The top of a robot's torso, which carries its turning neck. Datum: the neck's axis at the deck's upper face.

- Torso box: side walls 100 mm apart inside, front and back plates 86 mm apart. Both plates are fixed with M3 at 42 mm left and right, 7.5 and 22 mm down.
- Phone holder: M3 through the front plate, 25 mm left and right, 22 mm down.
- Safety line's block, on the rear: M3 at 6.5 mm left and right, 14 mm down. Allow 250 N upward, acting 9 mm behind the face that the block lies on.
- Neck bearing's housing, below: M2.5 threads on 27 mm across x 20 mm fore-aft. The deck holds down the bearing's outer ring (22.6 to 27 mm diameter), and a 22 mm hub turns through it.
- Leads with 9.5 mm plugs pass 38 mm to the left, and 30 mm to the right and 26 mm behind.
- A push on the head gives 3 N m of tilt.
- 2 a year.

The deck must close the box and give front and back plates something to screw to. One channel does both: 2 mm 5052, laser-cut, with two flanges folded down. It is 86 mm over the flanges and 99.4 mm long, so it slips between the walls with 0.3 mm a side.

The flanges are 28 mm deep because the lowest screws sit 22 mm down. All M3 threads are press nuts in 4.2 mm holes, reamed after folding. In the rear flange's plane, the safety line's 250 N over 84 mm gives 5.3 N m, or 20 MPa. The pull acts 9 mm further back, and how far that bends the flange is to be tested.

The neck's opening is 24.5 mm. That clears the 22 mm hub and overlaps the bearing's outer ring by 1.25 mm without touching the inner one. Two 16 mm holes take rubber grommets with 12 mm bores, wide enough for the plugs. The front flange also has a 34 x 12 mm window.

CAD program (build123d, mm):

```python
"""Neck deck. The neck's axis is z, and the deck's upper face lies at z = 290; x runs to the robot's left, and y to the rear."""

from build123d import *

COVER = 1
THICK = 2
FREE25 = 2.8
CLINCH_HOLE = 4.2
CABLE_HOLE = 16
SLEW_PASS = 24.5
SEAT_SCREWS = (27, 20)
TORSO_W, TORSO_D = 104, 88
TORSO_IN = TORSO_D / 2 - COVER
TORSO_TOP = 290
DECK_FLANGE = 28
DECK_SCREWS = [(42, 268), (42, 282.5)]
NECK_GROMMET, TABLET_GROMMET = (38, 0), (-30, 26)   # left of the neck, and behind it
EYE_BLOCK_Z = 276
EYE_BLOCK_SCREW = 6.5
EYE_SCREWS = [(-EYE_BLOCK_SCREW, EYE_BLOCK_Z), (EYE_BLOCK_SCREW, EYE_BLOCK_Z)]
POWER_SCREWS = [(x, z) for z in (90, 230) for x in (25, -25)]
CRADLE_SCREWS = [spot for x, z in POWER_SCREWS[2:] for spot in ((x, z), (x, DECK_SCREWS[0][1]))]
FRONT = Plane.XZ                            # sketch x, y are x, z
SIDE = Plane.YZ                             # sketch x, y are y, z
THROUGH = 400


def rounded(*corners):
    """An outline through (x, y) or (x, y, radius)."""
    with BuildSketch() as outline:
        points = [c[:2] for c in corners]
        turn = sum(a[0] * b[1] - a[1] * b[0] for a, b in zip(points, points[1:] + points[:1]))
        Polygon(*(points if turn > 0 else points[::-1]), align=None)
        for x, y, radius in (c for c in corners if len(c) == 3):
            fillet(outline.vertices().sort_by_distance((x, y, 0))[0], radius)
    return outline.sketch


def folded(points, t, radius=None):
    """The section of a sheet that lies to the left of the line through these points, bent at each corner."""
    radius, line = radius or t, [Vector(*p) for p in points]
    ways = [(b - a).normalized() for a, b in zip(line, line[1:])]
    left = [Vector(-w.Y, w.X) for w in ways]
    near, far = [points[0]], [tuple(line[0] + left[0] * t)[:2]]
    for k in range(1, len(line) - 1):
        inward = ways[k - 1].cross(ways[k]).Z > 0
        mitre = (left[k - 1] + left[k]) * (t / (1 + left[k - 1].dot(left[k])))
        near.append((*points[k], radius + t * inward))
        far.append((*tuple(line[k] + mitre)[:2], radius + t * (not inward)))
    return rounded(*near, points[-1], tuple(line[-1] + left[-1] * t)[:2], *far[::-1])


def channel(width, web, tip, t, radius=None):
    """A U of this outside width: its web's outside at y = web, its legs' ends at y = tip."""
    points = [(-width / 2, tip), (-width / 2, web), (width / 2, web), (width / 2, tip)]
    return folded(points if tip > web else points[::-1], t, radius)


def holes(d, spots):
    with BuildSketch() as pattern:
        with Locations(*spots):
            Circle(d / 2)
    return pattern.sketch


def windows(w, h, radius, spots=((0, 0),)):
    with BuildSketch() as pattern:
        with Locations(*spots):
            RectangleRounded(w, h, radius)
    return pattern.sketch


def grid(w, h, y=0):
    return [(sx * w / 2, y + sy * h / 2) for sx in (-1, 1) for sy in (-1, 1)]


def mirrored(spots):
    return [(s * x, y) for x, y in spots for s in (1, -1)]


def seat_pattern(spread, opening):
    return holes(FREE25, grid(*spread)) + holes(opening, [(0, 0)])


def cut(sketch, depth=None):
    """Cuts a sketch right through the piece, or so deep along its normal."""
    start = sketch if depth else Pos(sketch.faces()[0].normal_at() * -THROUGH) * sketch
    extrude(start, amount=depth or 2 * THROUGH, mode=Mode.SUBTRACT)


with BuildPart() as p:
    extrude(SIDE * channel(2 * TORSO_IN, TORSO_TOP, TORSO_TOP - DECK_FLANGE, THICK), amount=TORSO_W / 2 - THICK - 0.3, both=True)
    cut(FRONT * holes(CLINCH_HOLE, mirrored(DECK_SCREWS)))
    cut(FRONT * (holes(CLINCH_HOLE, CRADLE_SCREWS[1::2]) + windows(34, 12, 4, [(0, TORSO_TOP - 17)])), TORSO_D)
    cut(FRONT * holes(CLINCH_HOLE, EYE_SCREWS), -TORSO_D)
    cut(seat_pattern(SEAT_SCREWS, SLEW_PASS) + holes(CABLE_HOLE, [NECK_GROMMET, TABLET_GROMMET]))

result = p.part
```
